The stem carries up to 5 N m from a valve's handle to its ball, and seals 16 bar of hot water on the way. Heights are from the ball's centre: the ball has a slot 5 mm wide with its floor at 12.5 mm; the body has a 17 mm recess up to 19.8 mm, with a 1 mm thrust washer under its top, then a 12 mm bore up to 28.5 mm for two 9 x 1.8 O-rings. The handle's socket, from 32.8 to 44 mm, has two flats square to the slot, 7 mm apart at the top, opening downward by 0.7 degrees a side, and an M4 x 10 screw holds it through 3.3 mm of floor and washer. Pressure must never eject the stem, which can only enter through the 34.5 mm ball chamber; 20,000 are made yearly.

Everything here is round except the two ends, so I turn it from free-cutting brass bar and mill the flats and tang.

A 16 mm collar under the washer is 4 mm wider than the bore. It holds the 181 N of lift at 16 bar even with no handle fitted. At 31 mm long, the stem passes upright through the chamber.

Two grooves, 9 mm in diameter and 2.4 mm wide, squeeze the O-rings by 17%.

The tang is 4.9 mm thick and ends at 13 mm, clear of the slot's floor. In torsion it is the most slender section: 5000/(0.27 × 15.2 × 4.9²) = 51 MPa, which brass bears.

The upper flats are 6.9 mm apart at the top and taper like the socket, so they bear over its full height. The M4 hole is drilled 12 mm deep and ends 5 mm above the upper groove, so the pipe's water never reaches the screw.

The model, in OpenSCAD:

```openscad
// Stem.

$fn = 96;

EPS = 0.01;
PLAY = 0.05;  // comes off machined pieces that run or slip in
SLOT_W = 5;  // across the port, so that the shut ball floats
SLOT_Z = 12.5;
LUG_Z = 32.5;
RECESS_Z = 19.8;
STEM_D = 12;
STEM_TOP = 44;
STEM_FLATS = 7;
WASHER_T = 1;
STEM_COLLAR_D = 16;
STEM_COLLAR_T = 2;
STEM_COLLAR_Z = RECESS_Z - WASHER_T - STEM_COLLAR_T;
TANG_Z = SLOT_Z + 0.5;
TANG_W = SLOT_W - 2 * PLAY;
STEM_RING_D = 9;
STEM_GROOVE_W = 2.4;
STEM_RING_Z = [22.2, 25.6];
FLATS_Z = LUG_Z - 0.5;
FLATS_PLAY = 0.1;
SCREW_D = 4;
SCREW_PITCH = 0.7;
TAP_DEPTH = 9;
DRILL_DEPTH = 12;
SCREW_SINK = 4.6;
LEAST_DRAFT = 0.7;
SHANK_R = (STEM_D - PLAY) / 2;
STEM = [
    [SHANK_R - 0.5, STEM_TOP],
    [SHANK_R, STEM_TOP - 1],
    [SHANK_R, RECESS_Z - WASHER_T],
    [STEM_COLLAR_D / 2, RECESS_Z - WASHER_T],
    [STEM_COLLAR_D / 2, TANG_Z]
];

module grooves() {
    for (z = STEM_RING_Z)
        rotate_extrude()
            translate([STEM_RING_D / 2, z - STEM_GROOVE_W / 2])
                square([STEM_D, STEM_GROOVE_W]);
}

// tang
module tang_sides() {
    for (side = [-1, 1])
        translate([side * (TANG_W + STEM_D) / 2 - STEM_D / 2, -STEM_D, TANG_Z - EPS])
            cube([STEM_D, 2 * STEM_D, STEM_COLLAR_Z - TANG_Z + EPS]);
}

// flats, tapered like the handle's socket so that they bear all along
flat_y = (STEM_FLATS - FLATS_PLAY) / 2;
flat_draft = (STEM_TOP - FLATS_Z) * tan(LEAST_DRAFT);

module flat() {
    rotate([90, 0, 90])
        linear_extrude(height = 2 * STEM_D, center = true)
            polygon([
                [flat_y, STEM_TOP],
                [flat_y, STEM_TOP + EPS],
                [flat_y + STEM_D, STEM_TOP + EPS],
                [flat_y + STEM_D, FLATS_Z],
                [flat_y + flat_draft, FLATS_Z]
            ]);
}

module screw_hole() {
    translate([0, 0, STEM_TOP - DRILL_DEPTH])
        cylinder(h = DRILL_DEPTH + EPS, d = SCREW_D - SCREW_PITCH);
    translate([0, 0, STEM_TOP - TAP_DEPTH])
        cylinder(h = TAP_DEPTH + EPS, d = SCREW_D);
    translate([0, 0, STEM_TOP - SCREW_SINK / 2])
        cylinder(h = SCREW_SINK / 2 + EPS, r1 = 0, r2 = SCREW_SINK / 2 + EPS);
}

module stem() {
    difference() {
        rotate_extrude()
            polygon(concat([[0, STEM_TOP]], STEM, [[0, TANG_Z]]));
        grooves();
        tang_sides();
        flat();
        mirror([0, 1, 0]) flat();
        screw_hole();
    }
}

stem();
```
